Behind a sheet steel cabinet door, a plastic handle housing has to be held in its cut-out, 25 mm wide and 150 mm high. From the housing's middle and the door's inner face, two bosses stand at 26 mm above and below and end 10.2 mm behind the sheet; each is 9 mm across, with a pilot hole for a 4.2 mm tapping screw. The lock's slot begins 39 mm below the middle, and the latch works from 42 mm above it. To one side, a mesh sheet starts 16 mm from the centre line. A pull of 200 N on the handle, straight out from the door, must not loosen it. The handle turns on a spindle 63 mm above the middle; to open the door, its 139 mm lever is raised by 30°, turned to the side and pulled there. The housing bears on the door over a width of 36 mm. Yearly number: 3000.

The clamp must bridge the cut-out, bear on the sheet at both sides and be drawn toward the bosses. I use a channel of 3 mm steel, laser cut and bent. It is 30 mm wide, so its legs stand on the door at both sides of the 25 mm cut-out and 1 mm short of the mesh. They reach 0.5 mm over the cut-out's edges, where nothing is in their way.

The legs are 13.5 mm high overall, which puts the inside of the web 10.5 mm behind the sheet. That is 0.3 mm beyond the bosses, so the screws pull the housing tight before the web touches them. Two 4.5 mm holes match the bosses. A length of 76 mm ends 1 mm short of the lock's slot and 4 mm short of the latch.

Under 200 N in line with the housing's middle, each screw pulls with 100 N in the middle of a 27 mm span, or 0.68 Nm. With 25 mm of the web's length working, less the hole, that is about 22 MPa.

The lever turned to the side sets the sheet's thickness. The lever's middle is then 60 mm from the centre line, and the housing tips about its far edge, 18 mm from the screws: 200 x (60 + 18) / 18 = 867 N, or 433 N a screw. That makes 2.92 Nm and about 95 MPa, while DC01 sheet is sure of 140 MPa. A 1.5 mm sheet, with its span of 28.5 mm, would see 3.09 Nm and about 401 MPa, and bend.

CAD program (build123d, mm):

```python
"""Handle clamp. Origin: the middle of the web's outer face, 13.5 behind the door's inner face; y points back from the door, z up."""

from build123d import *

CLEAR = {3: 3.4, 4: 4.5, 5: 5.5, 6: 6.6, 8: 9, 10: 11, 12: 14}  # clearance holes
CLAMP_T, CLAMP_W, CLAMP_H, CLAMP_L, CLAMP_SCREW_DZ = 3, 30, 13.5, 76, 26  # thick enough for a pull on the lever turned to the side


def level(z):
    """Sketch in x, y; a positive amount goes up."""
    return Plane.XY.offset(z)


def front(y):
    """Sketch in x, z; a positive amount comes forward."""
    return Plane.XZ.offset(-y)


def both(a):
    return (-a, a)


def grid(us, vs):
    return [(u, v) for u in us for v in vs]


def circles(plane, points, d):
    with BuildSketch(plane) as sketch, Locations(*points):
        Circle(d / 2)
    return sketch.sketch


def outline(plane, corners, r=0):
    """A closed outline; a corner is (u, v), rounded by r, or (u, v, its own radius)."""
    with BuildSketch(plane) as sketch:
        Polygon(*[c[:2] for c in corners], align=None)
        for c in corners:
            if radius := c[2] if len(c) > 2 else r:
                fillet(sketch.vertices().sort_by_distance((*c[:2], 0))[0], radius)
    return sketch.sketch


def beside(path, distance, left_r, right_r, end_r=0):
    """The line at a distance to the left of a path, with a radius for its left and for its right turns."""
    points = [Vector(*p) for p in path]
    ways = [(b - a).normalized() for a, b in zip(points, points[1:])]
    corners = []
    for p, a, b in zip(points, ways[:1] + ways, ways + ways[-1:]):
        q, turn = p + Vector(0, 0, 1).cross(a + b) * (distance / (1 + a.dot(b))), a.cross(b).Z
        corners.append((q.X, q.Y, end_r if abs(turn) < 1e-6 else left_r if turn > 0 else right_r))
    return corners


def folded(plane, path, t, r=0):
    """Section of a bent sheet: the metal lies left of the path, inside radii are r or one thickness."""
    r = r or t
    return outline(plane, beside(path, 0, r + t, r) + beside(path, t, r, r + t)[::-1])


def channel(plane, w, h, t, r=0):
    """Section of a channel: its web lies on v = 0, its legs reach to v = h."""
    path = [(-w / 2, h), (-w / 2, 0), (w / 2, 0), (w / 2, h)]
    return folded(plane, path if h > 0 else path[::-1], t, r)


CUT = Mode.SUBTRACT

with BuildPart() as p:
    extrude(channel(level(0), CLAMP_W, -CLAMP_H, CLAMP_T), CLAMP_L / 2, both=True)
    extrude(circles(front(0), grid([0], both(CLAMP_SCREW_DZ)), CLEAR[4]), CLAMP_T, mode=CUT)

result = p.part
```
